We need the upper end of a valve's air cylinder. Strong springs are caged below it, so nobody may be able to take it off. Heights are from the upper edge of the cylinder barrel, which is 104 mm outside and 100 inside.

- A lift piston for a 95 mm bore works inside. At rest its rim fills heights 8 to 17, and its 60 mm shoulder presses on your ceiling at 61 with up to 3620 N. It moves 6 down.
- Its 53.7 mm neck leaves through the top, sealed by a 53 x 3 O-ring. A 60 mm collar on the neck, at height 86, must be stopped after those 6 mm.
- An adapter with a 62 mm hole stands on top at 78, held by four M8 screws on a 78 mm circle, on the x and y axes, that reach 9 deep.
- Air at 5 bar enters by a G1/8 elbow on -x, seated 61.5 from the axis at height 16.

The hall is hosed down. We build 1,800 a year.

The cylinder must stay shut for good, so I weld the head to its barrel. It is an investment casting in 304, with the port boss cast on. Lip, cylinder and neck bore are turned in one chucking, which keeps them in line.

A 3 mm lip, 99.9 across, enters the barrel. It centres the head, backs the weld and keeps the seam away from the lift piston, which comes down to 2 mm above it.

The wall is 4.5 mm. At 5 bar it sees 0.5 × 95 / (2 × 4.5) = 5.3 N/mm². The ceiling is 17 mm thick, so that M8 threads 11 deep, with their 13.5 mm core holes, end short of the air chamber.

On top a ring of 61.8 mm centres the adapter. It stands 2 mm high, and its face at 80 stops the collar after 6 mm.

The 3 mm air hole lies 2.7 above the port's middle. It opens just above the piston's rim, so the piston's O-ring never crosses it.

The model, in FreeCAD:

```python
"""Actuator head. Its origin lies on the axis at the barrel's upper edge; PORT_ZS and the names that end in _Z count from 558 below that edge."""

import FreeCAD as App
import Part
from FreeCAD import Vector
from math import cos, radians, sin, sqrt, tan

SLIP = 0.1
RUN = 0.2
EDGE, LEAD = 0.5, 1.5  # broken edge, lead-in
BROKEN = -EDGE  # the chamfered corner of a half section
RING_SEAT = 0.3  # a sealing ring sits this tight on its groove's floor, on the diameter
CROSS = (0, 90, 180, 270)
G8_D = 9.73
G8_CORE = 8.8
G8_DEPTH = 8.5
M8 = 8
M8_CORE = 6.8
M8_DEPTH, M8_DRILLED, DRILL_POINT = 11, 13.5, 140  # blind holes
ACTUATOR_D, CYLINDER_BORE, HEAD_BORE, ACTUATOR_ROUND = 104, 100, 95, 4
HEAD_LID_Z = 619
ACTUATOR_TOP_Z = 636
SEAM_Z = 558
WELD_LIP = 3
HEAD_LIP_Z, HEAD_PILOT_Z = SEAM_Z - WELD_LIP, ACTUATOR_TOP_Z + 2
BARREL_MOUTH_D = 101
ACTUATOR_CIRCLE = 78
PORT_ZS = {1: 546, 2: 417, 3: 574}  # ports 1 and 2 are on the barrel, port 3 is the head's
PORT_R = 61.5
PORT_BOSS_D = 15
PORT_DRILLED = 10
AIR_HOLE_D, AIR_HOLE_RISE = 3, 2.7  # a port opens above its middle, out of the way of the piston seals
NECK_RING = (53, 3)
NECK_RING_Z = 628
RING_GROOVE_W = 4
LIFT_NECK_D = 54
ADAPTER_HOLE_D = 62


def outline(points, datum=0):
    """A half section through (radius, height), with the height datum at its origin. A third size rounds that square corner or, if negative, chamfers it."""
    corners = [Vector(p[0], 0, p[1] - datum) for p in points]
    sizes = [p[2] if len(p) == 3 else 0 for p in points]
    edges = []
    for i, (corner, size) in enumerate(zip(corners, sizes)):
        following = (i + 1) % len(corners)
        back = (corners[i - 1] - corner).normalize()
        ahead = (corners[following] - corner).normalize()
        start, end = corner + back * abs(size), corner + ahead * abs(size)
        if size > 0:
            middle = corner + (back + ahead) * (size * (1 - sqrt(0.5)))
            edges.append(Part.Arc(start, middle, end).toShape())
        elif size < 0:
            edges.append(Part.LineSegment(start, end).toShape())
        edges.append(Part.LineSegment(end, corners[following] - ahead * abs(sizes[following])).toShape())
    return Part.Face(Part.Wire(edges))


def turned(section):
    return section.revolve(Vector(0, 0, 0), Vector(0, 0, 1), 360)


def blind_hole(d, depth, core, drilled):
    """A thread from z = 0 down, with its chamfer, and the core hole and the drill's point under it."""
    point = core / 2 / tan(radians(DRILL_POINT / 2))
    return turned(outline([
        (0, 0), (d / 2 + RUN, 0), (d / 2, -RUN), (d / 2, -depth), (core / 2, -depth), (core / 2, -drilled), (0, -drilled - point)]))


def g8_port(depth=PORT_DRILLED):
    # ISO 228 G1/8, from z = 0 down
    return turned(outline([
        (0, 0), (G8_D / 2 + RUN, 0), (G8_D / 2, -RUN), (G8_D / 2, -G8_DEPTH), (G8_CORE / 2, -G8_DEPTH), (G8_CORE / 2, -depth), (0, -depth)]))


def polar(r, angle, z=0):
    return Vector(r * cos(radians(angle)), r * sin(radians(angle)), z)


def facing(point, angle):
    """An upright plane through the point that looks outward at the angle; its y runs up."""
    return App.Placement(point, App.Rotation(polar(1, angle + 90), Vector(0, 0, 1), polar(1, angle)))


def port_plane(number, datum):
    return facing(Vector(-PORT_R, 0, PORT_ZS[number] - datum), 180)


def with_bosses(body, seats):
    """The barrel's or the head's body with a boss under each of the elbows' seats."""
    for seat in seats:
        height = -seat.Base.x - BARREL_MOUTH_D / 2 - RUN
        boss = Part.makeCylinder(PORT_BOSS_D / 2, height, Vector(0, 0, -height))
        body = body.fuse(boss.transformed(seat.toMatrix())).removeSplitter()
        # the edge where the boss meets the round body
        foot = [e for e in body.Edges
                if -ACTUATOR_D / 2 < e.CenterOfMass.x < -BARREL_MOUTH_D / 2
                and abs(e.CenterOfMass.z - seat.Base.z) < PORT_BOSS_D / 2]
        body = body.makeFillet(1, foot)
    return body


def air_port():
    length = PORT_R - HEAD_BORE / 2 + EDGE
    hole = Part.makeCylinder(AIR_HOLE_D / 2, length, Vector(0, AIR_HOLE_RISE, -length))
    return g8_port().fuse(hole).removeSplitter()


# Its lip centres it in the barrel, backs the weld, and keeps the seam out of the lift piston's way; its pilot centres the adapter
pilot = (ADAPTER_HOLE_D - RUN) / 2
datum, outer, bore, lip, neck = SEAM_Z, ACTUATOR_D / 2, HEAD_BORE / 2, (CYLINDER_BORE - SLIP) / 2, LIFT_NECK_D / 2
part = turned(outline([
    (bore + 0.7, HEAD_LIP_Z), (lip, HEAD_LIP_Z, BROKEN), (lip, datum), (outer - 0.8, datum), (outer, datum + 2),
    (outer, ACTUATOR_TOP_Z, ACTUATOR_ROUND), (pilot, ACTUATOR_TOP_Z), (pilot, HEAD_PILOT_Z, BROKEN), (neck, HEAD_PILOT_Z, BROKEN),
    (neck, HEAD_LID_Z, BROKEN), (bore, HEAD_LID_Z, LEAD), (bore, HEAD_LIP_Z + 2)], datum))
part = part.cut(Part.makeCylinder(
    (NECK_RING[0] + 2 * NECK_RING[1] - RING_SEAT) / 2, RING_GROOVE_W, Vector(0, 0, NECK_RING_Z - RING_GROOVE_W / 2 - datum)))
seat = port_plane(3, datum)
part = with_bosses(part, [seat])
part = part.cut(air_port().transformed(seat.toMatrix()))
for a in CROSS:
    part = part.cut(blind_hole(M8, M8_DEPTH, M8_CORE, M8_DRILLED).translated(polar(ACTUATOR_CIRCLE / 2, a, ACTUATOR_TOP_Z - datum)))

result = part
Part.show(result)
```
